A smooth hose, 32 mm thick, runs along the outside of a robot's upper arm. As the elbow folds, up to 340 mm of hose has to slide past one holding point, which is the part wanted here.

- Arm: painted aluminium tube, 92 mm outside. No holes may be drilled in it.
- The hose's centreline runs parallel to the tube, 102 mm from its axis.
- The hose must slide freely and tilt about 10 degrees either way without being cut or pinched.
- The part must stay put along and around the tube. It carries the weight of about a metre of hose, taken as 10 N, so roughly 1 N m about the tube.
- It can be slid on from the tube's end before the arm is assembled. The hose is threaded through later, before its end is fixed.
- White, wiped daily, close to people.
- 300 a year.

Gripping the tube and letting the hose slide are opposite jobs, so they get separate openings in one flat piece. Acetal is slippery for the hose and springy enough to clamp. At 300 a year it is milled from 12 mm plate, without a mould. A laser would taper so thick a cut by more than the 0.04 mm on which the band's first grip rests, and the chamfers need a cutter anyway.

The band round the tube is 2.5 mm thick and bored 91.96 mm, so it grips lightly before the screw is tightened. The eye is 35 mm for the 32 mm hose. Its mouths are chamfered 1.5 mm, which lets the hose tilt about 13 degrees. Left square, the slit's two edges in the eye would scrape the sliding hose, and the edges of the outline would meet the hands that wipe it. The outline is therefore chamfered 0.3 mm on both faces. The slit's edges are chamfered 1.8 mm, because the eye's mouths cut 1.5 mm of that away again and must still leave 0.3 mm. The slit so opens to 5.6 mm at the eye, which the 32 mm hose bridges easily.

A 2 mm slit runs from the band into the eye and stops there. One M3 screw across it, close to the tube, draws the band tight while the eye's closed outer side acts as the hinge. With 300 N in the screw and friction of 0.2 the band holds over 10 N m, against the 1 N m needed. The thread is tapped straight into the acetal, 7 mm long.

CAD program (FreeCAD, mm):

```python
"""Upper hose clamp."""

import math
import FreeCAD as App
import Part
from FreeCAD import Vector

SLIP = 0.04
LEAD_IN = 0.5
EDGE_BREAK = 0.3                                           # edges that a hand or the hose meets
CLEAR = {2.5: 2.9, 3: 3.4, 4: 4.5, 5: 5.5, 6: 6.6, 8: 9}
UPPER_TUBE = 92
HOSE = 32
CLAMP_W = 12
CLAMP_BAND = 2.5
CLAMP_NECK = 16
UPPER_HOSE = 102
EYE_BORE, EYE_WALL, EYE_FLARE = HOSE + 3, 2.5, 1.5        # the hose slides in the clamp's eye, and swings in its flared mouths
SLIT = 2
NECK_FILLET = 1.5


def arc(a, b, c):
    return Part.Arc(a, b, c).toShape()


def line(a, b):
    return Part.LineSegment(a, b).toShape()


def neck_fillet(x, radius, side):
    """Fillet between a ring about (x, 0) and the neck's upper side: its points on the ring, midway and on the neck."""
    y = CLAMP_NECK / 2 + NECK_FILLET
    centre = Vector(x + side * math.sqrt((radius + NECK_FILLET) ** 2 - y ** 2), y, 0)
    down = Vector(0, -1, 0)
    to_ring = (Vector(x, 0, 0) - centre).normalize()
    middle = (to_ring + down).normalize()
    return [centre + d * NECK_FILLET for d in (to_ring, middle, down)]


def clamp_outline(tube, offset):
    band = tube / 2 + CLAMP_BAND
    eye = EYE_BORE / 2 + EYE_WALL
    a = neck_fillet(0, band, 1)
    b = neck_fillet(offset, eye, -1)
    c = [Vector(p.x, -p.y, 0) for p in b]
    d = [Vector(p.x, -p.y, 0) for p in a]
    outer = Part.Wire([
        arc(a[0], a[1], a[2]),
        line(a[2], b[2]),
        arc(b[2], b[1], b[0]),
        arc(b[0], Vector(offset + eye, 0, 0), c[0]),
        arc(c[0], c[1], c[2]),
        line(c[2], d[2]),
        arc(d[2], d[1], d[0]),
        arc(d[0], Vector(-band, 0, 0), a[0]),
    ])

    bore = (tube - SLIP) / 2                                    # springs on, a little tight
    y = SLIT / 2
    x1 = math.sqrt(bore ** 2 - y ** 2)
    x2 = offset - math.sqrt((EYE_BORE / 2) ** 2 - y ** 2)
    inner = Part.Wire([
        arc(Vector(x1, y, 0), Vector(-bore, 0, 0), Vector(x1, -y, 0)),
        line(Vector(x1, -y, 0), Vector(x2, -y, 0)),
        arc(Vector(x2, -y, 0), Vector(offset + EYE_BORE / 2, 0, 0), Vector(x2, y, 0)),
        line(Vector(x2, y, 0), Vector(x1, y, 0)),
    ])
    return Part.Face(outer).cut(Part.Face(inner)).Faces[0]


def clamp_mouths(tube, offset):
    """Place, bore and chamfer of the band and of the eye."""
    return (0, tube - SLIP, LEAD_IN), (offset, EYE_BORE, EYE_FLARE)


def clamp_holes(tube):
    """Clearance hole down to the slit, and the tapped hole beyond it."""
    at, along = Vector(tube / 2 + CLAMP_BAND + 4, -CLAMP_NECK / 2, 0), Vector(0, 1, 0)
    return [Part.makeCylinder(CLEAR[3] / 2, CLAMP_NECK / 2, at, along),
            Part.makeCylinder(3 / 2, CLAMP_NECK, at, along)]


tube = UPPER_TUBE
offset = UPPER_HOSE

outline = clamp_outline(tube, offset)
outline.translate(Vector(0, 0, -CLAMP_W / 2))
clamp = outline.extrude(Vector(0, 0, CLAMP_W))

outer_edges = [e for face in clamp.Faces if abs(abs(face.CenterOfMass.z) - CLAMP_W / 2) < 0.01 for e in face.OuterWire.Edges]
clamp = clamp.makeChamfer(EDGE_BREAK, outer_edges)

slit_edges = [e for e in clamp.Edges
              if abs(e.CenterOfMass.z) < 0.01
              and e.CenterOfMass.x > tube / 2 + CLAMP_BAND
              and abs(abs(e.CenterOfMass.y) - SLIT / 2) < 0.01]
clamp = clamp.makeChamfer(EYE_FLARE + EDGE_BREAK, slit_edges)   # in the eye; its flared mouths still leave the edge break

for x, bore, size in clamp_mouths(tube, offset):
    small, wide = bore / 2 - size, bore / 2 + size
    clamp = clamp.cut(Part.makeCone(small, wide, 2 * size, Vector(x, 0, CLAMP_W / 2 - 2 * size)))
    clamp = clamp.cut(Part.makeCone(wide, small, 2 * size, Vector(x, 0, -CLAMP_W / 2)))

for hole in clamp_holes(tube):
    clamp = clamp.cut(hole)

result = clamp
Part.show(result)
```
